Ten battery cells stand in a row, joined in series by welded bars. This part insulates their tops. Datum: row's middle, x along it, z = 0 on the cells; mm.

- Cells are 41 apart, with 22 × 24 pole seats at y = ±55. Vents, 14 × 26 at y = 0, stay open.
- Nine bars, 63 × 24, each bridge two cells, alternately at y = -55 and 55. Their undersides lie at z = 3, and their humps reach z = 7.5. Keep neighbours apart.
- End bars, also at z = 3, start at x = ±173.5 on the outer cells' poles at y = 55. They cross earthed end plates, which lie at x = ±205 to ±221 and y = -75 to 75, and run out to x = ±248 at y = 21 to 41. From there a tag turns down past z = 0, at x = ±230 to ±248 and y = 46 to 48; keep clear of it.
- Support a circuit strip, 400 × 76 × 1.6, top at z = 5, with 3 mm holes at (±164, 22).
- Support a flat cover above the bars.
- Screw holes for 3.5 mm screws: (±213, 0) and (±213, -46), each straying 0.8 in x.
- Tie a 5 mm wire bundle at y = -26, at either end.
- Flame-retardant; 60,000 a year.

Insulation, spacing and support can all come from one moulding, and 60,000 a year pay for its tool. PC-ABS V0 is flame-retardant and insulates.

The base is a 2 mm plate. Its pole windows are 24 × 26 mm, 1 mm clear of each seat, and slots keep the vents open. It runs past the earthed end plates, and its ears reach x = ±250 mm between y = 15 and 43 mm, so plastic backs the end bars there too.

On each side the bars leave gaps of 82 - 63 = 19 mm. A 1.5 mm divider stands in the middle of each. Dividers and long edge ribs rise to 8.5 mm, 1 mm above the bars, and carry the cover.

Two rails end at 3.4 mm, which brings the strip's top to 5 mm; two 2.2 mm pegs locate it. The screw holes are slots, 5.4 × 3.8 mm, for the row's varying length. Paired slots at both ends take the cable tie.

Dividers, edge ribs and pegs have 1° draft, and the roots on the base plate 0.5 mm fillets. All openings lie in the direction of pull, so the tool needs no slides.

CAD program (CadQuery, mm):

```python
"""Bar carrier. Insulates the cells' tops, parts the bars and carries the sensing strip; its ears lie behind the end bars."""

import math
import cadquery as cq

DRAFT = 1
MOULD_WALL = 2
ROOT_R = 0.5
TAPPING_CLEAR = 3.8
BOARD = 1.6
CELLS = 10
CELL_T = 40
CELL_W = 148
POLE_Y, POLE_H, POLE_SEAT, VENT = 55, 3, (22, 24), (26, 14)
PAD_GAP = 1
END_LINER = 0.5
SIDE_LINER = 1
CELL_PITCH = CELL_T + PAD_GAP
CELL_XS = [(i - (CELLS - 1) / 2) * CELL_PITCH for i in range(CELLS)]
STACK_L = CELLS * CELL_PITCH - PAD_GAP
END_T = 16
END_PORTS = (0, -46, 46)
END_X = STACK_L / 2 + END_LINER + END_T / 2
ROW_L, ROW_H = 2 * END_X + END_T, CELL_W + 2 * SIDE_LINER
BAR_T = 2
CELL_BARS = [((a + b) / 2, POLE_Y if i % 2 else -POLE_Y) for i, (a, b) in enumerate(zip(CELL_XS, CELL_XS[1:]))]
BAR_TOP = POLE_H + BAR_T
TAG_OFF = 18
TAG_W = 18
TAG_X = ROW_L / 2 + TAG_OFF
CARRIER_SCREWS = [(x, y) for x in (-END_X, END_X) for y in END_PORTS[:2]]
CARRIER_H = 8.5
CARRIER_RIB = 1.5
DIVIDER_L = 33
DIVIDER_Y = 57
CARRIER_L = 458
BAR_EARS = (2 * TAG_X + TAG_W + 4, 28, 2)
BAR_EAR_Y = 29
STRIP, STRIP_RAIL_Y, LOOM_Y, LOOM_TIE_X = (400, 76), 22, -26, 224
STRIP_PEGS = [(s * 4 * CELL_PITCH, STRIP_RAIL_Y) for s in (-1, 1)]


def level(z):
    return cq.Workplane("XY", origin=(0, 0, z))


def rounded(size, z=0, at=((0, 0),)):
    """Rectangles of size (x, y, corner radius)."""
    x, y, r = size
    return level(z).pushPoints(at).rect(x - 2 * r, y - 2 * r).offset2D(r)


edge = ROW_H / 2
dividers = [(x, -math.copysign(DIVIDER_Y, y)) for x, y in CELL_BARS]

part = (
    rounded((CARRIER_L, ROW_H, 2))
    .extrude(MOULD_WALL)
    .union(rounded(BAR_EARS, at=[(0, BAR_EAR_Y)]).extrude(MOULD_WALL))
    .union(
        rounded((ROW_L, CARRIER_RIB, 0.5), MOULD_WALL, [(0, 2 - edge), (0, edge - 2)])
        .extrude(CARRIER_H - MOULD_WALL, taper=DRAFT)
    )
    .union(
        rounded((CARRIER_RIB, DIVIDER_L, 0.5), MOULD_WALL, dividers)
        .extrude(CARRIER_H - MOULD_WALL, taper=DRAFT)
    )
    .union(
        rounded((STRIP[0], 3, 0.5), MOULD_WALL, [(0, -STRIP_RAIL_Y), (0, STRIP_RAIL_Y)])
        .extrude(BAR_TOP - BOARD - MOULD_WALL)
    )
    .union(level(MOULD_WALL).pushPoints(STRIP_PEGS).circle(2.2 / 2).extrude(BAR_TOP - 1, taper=DRAFT))
)

# the feet of the walls and ribs, inside the plate's outline
feet = cq.selectors.BoxSelector(
    (-ROW_L / 2 - 1, -edge + 0.5, MOULD_WALL - 0.1),
    (ROW_L / 2 + 1, edge - 0.5, MOULD_WALL + 0.1),
    boundingbox=True,
)
part = part.edges(feet).fillet(ROOT_R)

result = (
    part
    .pushPoints([(x, y) for x in CELL_XS for y in (-POLE_Y, POLE_Y)])
    .rect(*POLE_SEAT)
    .offset2D(1)
    .cutThruAll()
    .pushPoints([(x, 0) for x in CELL_XS])
    .slot2D(VENT[0] + 2, VENT[1] + 2, 90)
    .cutThruAll()
    .pushPoints(CARRIER_SCREWS)
    .slot2D(TAPPING_CLEAR + 1.6, TAPPING_CLEAR)  # the row's length strays
    .cutThruAll()
    # a pair of slots at each place, for a tie round wires that run along them
    .pushPoints([(x, LOOM_Y + dy) for x in (-LOOM_TIE_X, LOOM_TIE_X) for dy in (-5, 5)])
    .slot2D(5, 3)
    .cutThruAll()
)
```
